Top closure of a small air-opened valve. It also decides how far the piston may lift: 0.5 mm, set by the fitter without gauges and then locked.

Heights from the top of the piston's disc with the valve shut:
- Housing: M18 × 1 thread from 5 to 13; below 3 a 16 mm bore. A lock nut 3 mm high, 21 across flats, sits on the housing at 13.
- Spring: 11 mm outside, 10 long when fitted, standing on the disc.
- Piston stem: 5.94 mm, up to 15, with a sealing ring at 12.5 that needs a 6 mm bore.
- Air at up to 6 bar comes from an M5 fitting on top, 8 across flats with a 4 mm thread, and goes down the hollow stem.
- The spring's room must breathe. The piston strikes with up to 86 N.
- 3,600 a year.

The M18 × 1 thread is itself the gauge. The fitter screws the cap down until it touches the piston, turns it back half a turn for 0.5 mm, and tightens the lock nut. So the cap ends in a sleeve that meets the disc: 15.8 mm outside to enter the 16 bore, 11.6 inside to clear the spring. Its 2.1 mm wall takes 86 N at about 1 MPa.

I turn it from 19 mm hexagon bar in 6061, so the spanner flats come with the bar. From below, the spring's pocket ends at 10, and a 6 mm bore goes on to 16 for the stem and its ring. A chamfer at its mouth spares the ring. The M5 port continues to the top at 24.

The hexagon starts at 19, which leaves 3 mm above the lock nut for adjusting. Beside the port, a 1.5 mm hole 4.9 from the axis vents the spring's room.

CAD program (build123d, mm):

```python
"""Valve cap, in its place in the valve: the top of the piston's disc, from which the brief counts its heights, is at z = 10."""

import math
from build123d import *

NEEDLE_LIFT = 0.5
BODY_Z = (-46, 23)
STEM_BORE = 6
PISTON_BORE = 16
CAP_THREAD = 18
THREAD_L = 7
PISTON_Z = (5, 10)
STEM_Z = (-6, 25)
CAP_TOP, CAP_HEX = 34, 19
CAP_SHOULDER = 29
SPRING_D = 11
SPRING_L = 10
PORT, FINE, RELIEF = 5, 1, 2  # M5 port; pitch and relief of the cap's thread
VENT_D = 1.5
CAP_VENT_Y = 4.9
UP = (0, 0, 1)
DOWN = (0, 0, -1)
RIGHT = (1, 0, 0)
REAR = (0, 1, 0)
CUT = Mode.SUBTRACT


def frame(origin, z=UP, x=None):
    return Plane(origin=origin, z_dir=z, x_dir=x or (REAR if z[0] else RIGHT)).location


def ring_of(diameter, angles):
    return [(diameter / 2 * math.cos(math.radians(a)), diameter / 2 * math.sin(math.radians(a))) for a in angles]


HOME = [Location()]


def plan(z=0):
    return Plane.XY.offset(z)


def outline(plane, points):
    """A polygon; a third number rounds that corner."""
    with BuildSketch(plane) as sketch:
        Polygon(*[p[:2] for p in points], align=None)
        for u, v, radius in (p for p in points if len(p) > 2 and p[2]):
            fillet(sketch.vertices().sort_by_distance((u, v, 0))[0], radius)
    return sketch.sketch


def prism(plane, points, depth, mode=Mode.ADD):
    extrude(outline(plane, points), amount=depth, dir=plane.z_dir, mode=mode)


def turned(profile, mode=Mode.ADD):
    """Revolves (diameter, z) corners about z."""
    revolve(outline(Plane.XZ, [(p[0] / 2, *p[1:]) for p in profile]), Axis.Z, mode=mode)


def rod(d, z0, z1, places=HOME, mode=Mode.ADD):
    with Locations(*[p * Pos(0, 0, (z0 + z1) / 2) for p in places]):
        Cylinder(d / 2, abs(z1 - z0), mode=mode)


def bore(d, z0, z1, places=HOME):
    rod(d, z0, z1, places, CUT)


def lead_in(d, places, size=0.5):
    """Chamfers the mouths of bores."""
    with Locations(*[p * Pos(0, 0, -size / 2) for p in places]):
        Cone(d / 2, d / 2 + size, size, mode=CUT)


def hexagon(flats, z0, z1, mode=Mode.ADD):
    prism(plan(z0), ring_of(flats / math.cos(math.radians(30)), range(0, 360, 60)), z1 - z0, mode)


def cap_profile():
    """From the sleeve that stops the piston up to the thread's relief."""
    sleeve, low, start = PISTON_BORE - 0.2, PISTON_Z[1] + NEEDLE_LIFT, BODY_Z[1] - THREAD_L
    return [(sleeve, low), (sleeve, start), (CAP_THREAD, start + 1.1), (CAP_THREAD, CAP_SHOULDER - RELIEF)]


top, root = CAP_SHOULDER, CAP_THREAD - 1.5 * FINE
with BuildPart() as lid:  # sets the piston's lift: down onto the piston, half a turn back, and locked
    hexagon(CAP_HEX, top, CAP_TOP)
    turned([(CAP_HEX - 1, CAP_TOP), (CAP_HEX + 5, CAP_TOP), (CAP_HEX + 5, CAP_TOP - 3)], CUT)
    turned([(0, PISTON_Z[1] + NEEDLE_LIFT), *cap_profile(), (root, top - RELIEF), (root, top), (0, top)])
    bore(SPRING_D + 0.6, PISTON_Z[1], PISTON_Z[1] + SPRING_L)
    bore(STEM_BORE, PISTON_Z[1], STEM_Z[1] + 1)
    bore(STEM_BORE - 0.2, PISTON_Z[1], STEM_Z[1] + 2)
    lead_in(STEM_BORE, [frame((0, 0, PISTON_Z[1] + SPRING_L), DOWN)])
    bore(PORT, PISTON_Z[1], CAP_TOP)
    bore(VENT_D, PISTON_Z[1], CAP_TOP, [Pos(0, CAP_VENT_Y, 0)])  # vents the spring's room

result = lid.part
```
